We need 32,000 track links a year for a small indoor robot. Links join with steel pins, 1.6 mm across and 38 mm long, at 9.5 mm pitch. Under its head each pin has a knurl, 2.6 mm long and 1.68 mm over the crests. A pin should stay fast in its own link and turn in the next.

Sizes across the track run from its middle plane, to both sides alike. Sprocket discs lie at 8 to 10 mm; their teeth, up to 4.2 mm wide, reach 1.55 mm past the pins' circle and push the links. Road wheels, 35 mm across, have discs at 8.5 to 11.5 mm and need a smooth path. Standoffs inside the wheels come out to 10.9 mm radius. The track must not wander off the discs. Screw heads on the frame start at 21.5 mm.

Links fold 28° round the wheels, and up to 44° where the track leaves the ground. A stalled motor pulls with 20 N. The tread must grip carpet, and the joints run without oil.

At this volume a mould pays, and acetal runs dry on steel pins. The tool parts at the pins' plane, with a slide at each end for the pin holes. Their core pins are thin and long, the tool's delicate spot.

One edge has five knuckles with 1.58 mm holes, snug on the pin, whose knurl bites the end knuckle and keeps it in; the other has four with 1.8 mm holes, which turn. Even there, 20 N gives under 1 MPa.

Two windows, 2.6 mm wide, let the teeth through. The tooth bears on a snug knuckle that runs right across the window's end, backed by the pin. Beside the window the pad is flush with the knuckles, so the wheels roll on a level rail.

Two horns, 4.5 mm high, keep the track on. They clear the sprocket discs by 0.3 mm and end 2 mm short of the standoffs. Those of neighbouring links meet only at a fold of 58°. The pad is 40 mm wide. For grip a crowned cleat stands along the knuckles, with slanted nicks, and low ribs cross the pad.

CAD program (FreeCAD, mm):

```python
"""Track link. Pins lie along y, the tread faces +z, and the tight knuckles are at -x."""

import math
import FreeCAD as App
import Part
from FreeCAD import Vector

EDGE = 0.3
LINK_PITCH = 9.5
TRACK_W = 40
KNUCKLE_R, HINGE_GAP = 1.7, 0.2
PIN_TIGHT = 1.58
PIN_FREE = 1.8
FREE_HOLE_X = LINK_PITCH / 2 - 0.09  # set in by its play, so that the pulled track keeps its pitch
TIGHT_KNUCKLES = [(0, 2), (6.4, 12.1), (16.4, 19)]  # from y, to y; mirrored
FREE_KNUCKLES = [(2.2, 6.2), (12.3, 16.2)]
TOOTH_WINDOW = (7.7, 10.3)
PAD_Z, PAD_HALF = (-KNUCKLE_R, 0.2), LINK_PITCH / 2 - KNUCKLE_R - HINGE_GAP  # flush with the knuckles inside: the road wheels' rail
CLEAT_Z, CLEAT_W, CLEAT_HALF = 2.3, 1.8, 16.2
CHEVRONS = [(-1, 2, 1), (1, 6.2, 1), (-1, 12.1, -1)]  # slanted ends on the cleat's lengths: end of the link, y, way of the slant
CHEVRON_W, CHEVRON_DEPTH = 1.6, 0.5
CLEAT_DIMPLE = (1.1, 0.2)  # diameter, depth
RIBS, RIB_W, RIB_H = [(2.5, 1.7), (6.5, 7.1), (12, 11.4), (15.7, 16.7)], 0.8, 0.8  # y at each end
WEBS, WEB_L = [(6.4, 7.7), (10.9, 12.1)], 3.5  # from y, to y
HORN_Y, HORN_BASE, HORN_TIP, HORN_H = 6.9, (5, 1.6), (2.6, 0.9), 4.5


def polar(radius, angle):
    return radius * math.cos(math.radians(angle)), radius * math.sin(math.radians(angle))


def outline(points, z):
    """A closed wire through the points, at height z."""
    return Part.makePolygon([Vector(px, py, z) for px, py in points + points[:1]])


def knuckle(x, y0, y1):
    """A knuckle: round, or drawn up into the cleat, which is crowned about the pin."""
    if y1 > CLEAT_HALF:
        return Part.makeCylinder(KNUCKLE_R, y1 - y0, Vector(x, y0, 0), Vector(0, 1, 0))
    corner = (CLEAT_W / 2, math.sqrt(CLEAT_Z ** 2 - (CLEAT_W / 2) ** 2))
    flank = polar(KNUCKLE_R, math.degrees(math.atan2(corner[1], corner[0]) - math.acos(KNUCKLE_R / math.hypot(*corner))))
    flank_r, flank_l = Vector(x + flank[0], y0, flank[1]), Vector(x - flank[0], y0, flank[1])
    corner_r, corner_l = Vector(x + corner[0], y0, corner[1]), Vector(x - corner[0], y0, corner[1])
    section = Part.Wire([
        Part.LineSegment(flank_r, corner_r).toShape(),
        Part.Arc(corner_r, Vector(x, y0, CLEAT_Z), corner_l).toShape(),
        Part.LineSegment(corner_l, flank_l).toShape(),
        Part.Arc(flank_l, Vector(x, y0, -KNUCKLE_R), flank_r).toShape(),
    ])
    return Part.Face(section).extrude(Vector(0, y1 - y0, 0))


def pin_hole(x, d, mouth):
    """A pin hole through the whole link, with a lead-in at each mouth."""
    straight = mouth - EDGE
    bore = Part.makeCylinder(d / 2, 2 * straight, Vector(x, -straight, 0), Vector(0, 1, 0))
    lead_ins = [Part.makeCone(d / 2, d / 2 + EDGE, EDGE, Vector(x, side * straight, 0), Vector(0, side, 0))
                for side in (-1, 1)]
    return bore.multiFuse(lead_ins)


half = LINK_PITCH / 2
knuckles = [(x, y0, y1) for x, lanes in ((-half, TIGHT_KNUCKLES), (half, FREE_KNUCKLES)) for y0, y1 in lanes]

# Pad, with a tongue to each knuckle and the window for the sprocket's tooth
pad_h = PAD_Z[1] - PAD_Z[0]
pad = Part.makeBox(2 * PAD_HALF, TRACK_W / 2, pad_h, Vector(-PAD_HALF, 0, PAD_Z[0]))
tongues = [Part.makeBox(half, y1 - y0, pad_h, Vector(min(x, 0), y0, PAD_Z[0])) for x, y0, y1 in knuckles]
window = Part.makeBox(2 * LINK_PITCH, TOOTH_WINDOW[1] - TOOTH_WINDOW[0], 3 * pad_h,
                      Vector(-LINK_PITCH, TOOTH_WINDOW[0], PAD_Z[0] - pad_h))
link = pad.multiFuse(tongues).cut(window).removeSplitter()

# Knuckles, each with its length of the cleat
link = link.multiFuse([knuckle(x, y0, y1) for x, y0, y1 in knuckles]).removeSplitter()
for end, y, way in CHEVRONS:
    inner, outer = end * half - way * CLEAT_W, end * half + way * CLEAT_W
    chevron = outline([(inner, y), (outer, y), (outer, y - CHEVRON_W)], CLEAT_Z - CHEVRON_DEPTH)
    link = link.cut(Part.Face(chevron).extrude(Vector(0, 0, 2 * CHEVRON_DEPTH)))

# Tread ribs; beside the tooth window they run on into the knuckle that the tooth pushes
tread = []
for y0, y1 in RIBS:
    rib = outline([(-PAD_HALF, y0 - RIB_W / 2), (PAD_HALF, y1 - RIB_W / 2),
                   (PAD_HALF, y1 + RIB_W / 2), (-PAD_HALF, y0 + RIB_W / 2)], PAD_Z[1])
    tread.append(Part.Face(rib).extrude(Vector(0, 0, RIB_H)))
for y0, y1 in WEBS:
    tread.append(Part.makeBox(WEB_L, y1 - y0, RIB_H, Vector(-half, y0, PAD_Z[1])))
link = link.multiFuse(tread).removeSplitter()

# Guide horn, which runs between the wheel discs
horn = []
for depth, (length, width) in ((0, HORN_BASE), (HORN_H, HORN_TIP)):
    horn.append(outline([(-length / 2, HORN_Y - width / 2), (length / 2, HORN_Y - width / 2),
                         (length / 2, HORN_Y + width / 2), (-length / 2, HORN_Y + width / 2)], PAD_Z[0] - depth))
link = link.fuse(Part.makeLoft(horn, True))

link = link.fuse(link.mirror(Vector(0, 0, 0), Vector(0, 1, 0))).removeSplitter()
link = link.cut(pin_hole(-half, PIN_TIGHT, TIGHT_KNUCKLES[-1][1]))
link = link.cut(pin_hole(FREE_HOLE_X, PIN_FREE, FREE_KNUCKLES[-1][1]))
link = link.cut(Part.makeCylinder(CLEAT_DIMPLE[0] / 2, 2 * CLEAT_DIMPLE[1], Vector(-half, 0, CLEAT_Z - CLEAT_DIMPLE[1])))

result = link
Part.show(result)
```
